This part carries the outer rotor of a two-pole induction fan motor and conducts its rotor current. Datum: the rotor core's lower face.

- Core: 22 long, 89.6 outside, 66.5 bore, with 28 tunnels of 3.8 on a 71.8 circle, twisted 16°. Bore and outside are ground after joining.
- Steel hub bush: 14 diameter, from 38 to 50.
- Fixed coil cap inside: a ring of radius 31.8, up to 41.7, open in the middle to radius 16.5.
- Fixed frame below: up to −12.5. The rotor can drop 0.4.
- Fan wheel: its collar, at least 89.36 in bore, slides on from above. Three 3 mm windows in it, centred at −2, must be engaged.

Starting torque is 0.25 N m, speed up to 3,600 rpm. The 0.9 kg rotor must be balanced to G6.3 in two planes. Oil mist arrives from above. 20,000 a year.

One die casting in A380 forms bell, cage bars and both end rings, cast through the core and round the bush. No joint can then spoil the air gap.

The bell is closed against mist, with a roof about 2.5 thick, and tapers toward the top. Its widest part above the core is 89.15, so the collar passes.

With 28 bars, a ring carries 4.5 times a bar's current: 4.5 × 11.3 = 51 mm² for equal density. The lower ring, 10 high, has about 80 and stays 2.1 off the frame after the drop.

Both ends are relieved to radius 33.5, so the grinding wheel can run out of the bore. A lip 4 high on the lower ring is punched from below into the three windows.

For balancing there are 24 blind pockets, 4.4 wide and 10 deep, in the shoulder and a 3 × 3 groove in the lower ring. The planes lie at least 36 apart.

CAD program (CadQuery, mm):

```python
"""Rotor bell. Three punches come straight up into the lip, wherever the collar's windows stand, and drive its metal out into them."""

from math import radians, tan
import cadquery as cq

DRAFT_IN = 3
DRAFT_CORE = 2
CAST_WALL = 2.5
CAST_FILLET = 1
SHEET = 0.6
WHEEL_TURN = -67.5
STACK_H = 22
GRINDING = 0.1
ROTOR_R = 44.75
STATOR_R = 33
AIR_GAP = 0.25
ROTOR_BORE_R = STATOR_R + AIR_GAP
BARS, BAR_D, BAR_CIRCLE_R, SKEW = 28, 3.8, 35.9, 16
BELL_TURN = 93
BELL_H, FLAT_R = 50, 17.5
CROWN_H, CROWN_R = 48, 33
SHOULDER_H, SHOULDER_R = 39, 40.5
LEDGE_H, LEDGE_R0, LEDGE_R1 = 27, 41.5, 44.4
POCKETS, POCKET_D, POCKET_CIRCLE_R, SCALLOP_W = 24, 4.4, 37.2, 6
POCKET_DEPTH = 10  # blind; they take the balancing weights of the upper plane
GATES, GATE_CIRCLE_R, GATE_MARK_D, GATE_D, GATE_MARK_DEPTH = 6, 12.5, 6, 3.5, 0.5
EJECTORS, EJECTOR_CIRCLE_R, EJECTOR_D, EJECTOR_H = 3, 25, 4, 48.7
BOSS_R, BOSS_H = 10, 11
RELIEF_R, RELIEF_H = 33.5, 3  # the grinding wheel runs out at both ends of the core
END_RING_H, WEIGHT_GROOVE_W, WEIGHT_GROOVE_DEPTH = 10, 3, 3  # the groove takes the weights of the lower plane
LIP_R, LIP_H = 42, 4  # a lip all round the end ring is staked from below into windows in the collar
STAKES, WINDOW_D, DENT_L, DENT_W, DENT_DEPTH = 3, 3, 3.5, 1.2, 1.4
BUSH_D = 14
BUSH_H, BUSH_GROOVE_D, BUSH_GROOVE_Z, BUSH_GROOVE_W = 12, 12, 7, 2


def lean(height, draft):
    return height * tan(radians(draft))


def section(*corners):
    """A half section to revolve, from corners (r, z) or (r, z, fillet radius)."""
    points = [cq.Vector(c[0], c[1], 0) for c in corners]
    half = cq.Face.makeFromWires(cq.Wire.makePolygon(points, close=True))
    for r, z, radius in (c for c in corners if len(c) == 3):
        corner = min(half.Vertices(), key=lambda v: (v.Center() - cq.Vector(r, z, 0)).Length)
        half = half.fillet2D(radius, [corner])
    wire = half.outerWire().moved(cq.Location(cq.Plane.named("XZ")))
    return cq.Workplane("XZ").add(wire).toPending()


def bell_room():
    """The inside of the bell, from the hub to the core's bore as stamped."""
    bore, roof, eaves = ROTOR_BORE_R - GRINDING, BELL_H - CAST_WALL, CROWN_H - CAST_WALL
    return [(0, BELL_H - BOSS_H), (BOSS_R, BELL_H - BOSS_H), (BOSS_R + lean(BOSS_H, DRAFT_IN), roof, 2 * CAST_FILLET), (FLAT_R, roof),
            (bore - lean(eaves - STACK_H, DRAFT_CORE), eaves, 2 * CAST_FILLET), (bore, STACK_H)]


def make_hub_bush():
    bush = cq.Workplane().circle(BUSH_D / 2).extrude(BUSH_H)
    # the groove, and a knurl below it, key the bush in the bell
    groove = (
        cq.Workplane(origin=(0, 0, BUSH_GROOVE_Z))
        .circle(BUSH_D)
        .circle(BUSH_GROOVE_D / 2)
        .extrude(BUSH_GROOVE_W)
    )
    return bush.cut(groove)


def make_bell_casting():
    """Bell, cage bars and both end rings: one shot through the core and round the bush. It is closed toward the inlet."""
    outer = LEDGE_R1 + lean(LEDGE_H - STACK_H, DRAFT_CORE)
    middle = (RELIEF_R + LIP_R) / 2
    groove = WEIGHT_GROOVE_W / 2 - lean(WEIGHT_GROOVE_DEPTH, 2 * DRAFT_IN)

    scallop = (
        cq.Workplane(origin=(0, 0, SHOULDER_H))
        .moveTo(SCALLOP_W / 2, 0)
        .slot2D(2 * SCALLOP_W, SCALLOP_W)
        .extrude(CROWN_H - SHOULDER_H, taper=-DRAFT_CORE)
    )
    pocket = (
        cq.Workplane(origin=(0, 0, SHOULDER_H))
        .circle(POCKET_D / 2)
        .extrude(-POCKET_DEPTH, taper=DRAFT_CORE)
        .union(scallop)
        .val()
    )
    pockets = cq.Workplane().polarArray(POCKET_CIRCLE_R, 0, 360, POCKETS).eachpoint(lambda at: pocket.moved(at))

    gates = (
        cq.Workplane(origin=(0, 0, BELL_H))
        .polarArray(GATE_CIRCLE_R, 0, 360, GATES)
        .circle(GATE_MARK_D / 2)
        .circle(GATE_D / 2)
        .extrude(-GATE_MARK_DEPTH)
    )
    ejectors = (
        cq.Workplane(origin=(0, 0, EJECTOR_H))
        .polarArray(EJECTOR_CIRCLE_R, 0, 360, EJECTORS)
        .circle(EJECTOR_D / 2)
        .extrude(CAST_WALL)
    )
    cage_bars = (
        cq.Workplane()
        .polarArray(BAR_CIRCLE_R, 0, 360, BARS)
        .circle(BAR_D / 2)
        .twistExtrude(STACK_H, SKEW)
    )
    end_ring = section(
        (RELIEF_R, 0), (RELIEF_R + lean(END_RING_H, DRAFT_IN), -END_RING_H), (middle - WEIGHT_GROOVE_W / 2, -END_RING_H),
        (middle - groove, WEIGHT_GROOVE_DEPTH - END_RING_H, CAST_FILLET),
        (middle + groove, WEIGHT_GROOVE_DEPTH - END_RING_H, CAST_FILLET),
        (middle + WEIGHT_GROOVE_W / 2, -END_RING_H), (LIP_R - lean(END_RING_H - LIP_H, DRAFT_IN), -END_RING_H),
        (LIP_R, -LIP_H, CAST_FILLET / 2), (LEDGE_R1, -LIP_H), (outer, 0),
    ).revolve(360, (0, 0, 0), (0, 1, 0))

    return (
        section(
            *bell_room(), (outer, STACK_H), (LEDGE_R1, LEDGE_H), (LEDGE_R0, LEDGE_H, CAST_FILLET / 2),
            (SHOULDER_R, SHOULDER_H), (CROWN_R, CROWN_H, CAST_FILLET), (FLAT_R, BELL_H), (0, BELL_H),
        )
        .revolve(360, (0, 0, 0), (0, 1, 0))
        .cut(pockets)
        .cut(gates)
        .cut(ejectors)
        .cut(make_hub_bush().translate((0, 0, BELL_H - BUSH_H)))
        .union(cage_bars)
        .union(end_ring)
    )


def make_bell_blank():
    """The bell as turned, before the wheel goes on."""
    relief = cq.Workplane(origin=(0, 0, STACK_H)).circle(RELIEF_R).extrude(RELIEF_H)
    return make_bell_casting().cut(relief)


stake = cq.Workplane("YZ").circle(WINDOW_D / 2).extrude(SHEET, both=True).translate((0, 0, -LIP_H / 2)).val()
stakes = (
    cq.Workplane()
    .polarArray(ROTOR_R, WHEEL_TURN - BELL_TURN, 360, STAKES)
    .eachpoint(lambda at: stake.moved(at))
)
dents = (
    cq.Workplane(origin=(0, 0, -LIP_H))
    .polarArray((LIP_R + LEDGE_R1) / 2, WHEEL_TURN - BELL_TURN, 360, STAKES)
    .slot2D(DENT_L, DENT_W, 90)
    .extrude(DENT_DEPTH)
)

result = make_bell_blank().union(stakes).cut(dents)
```
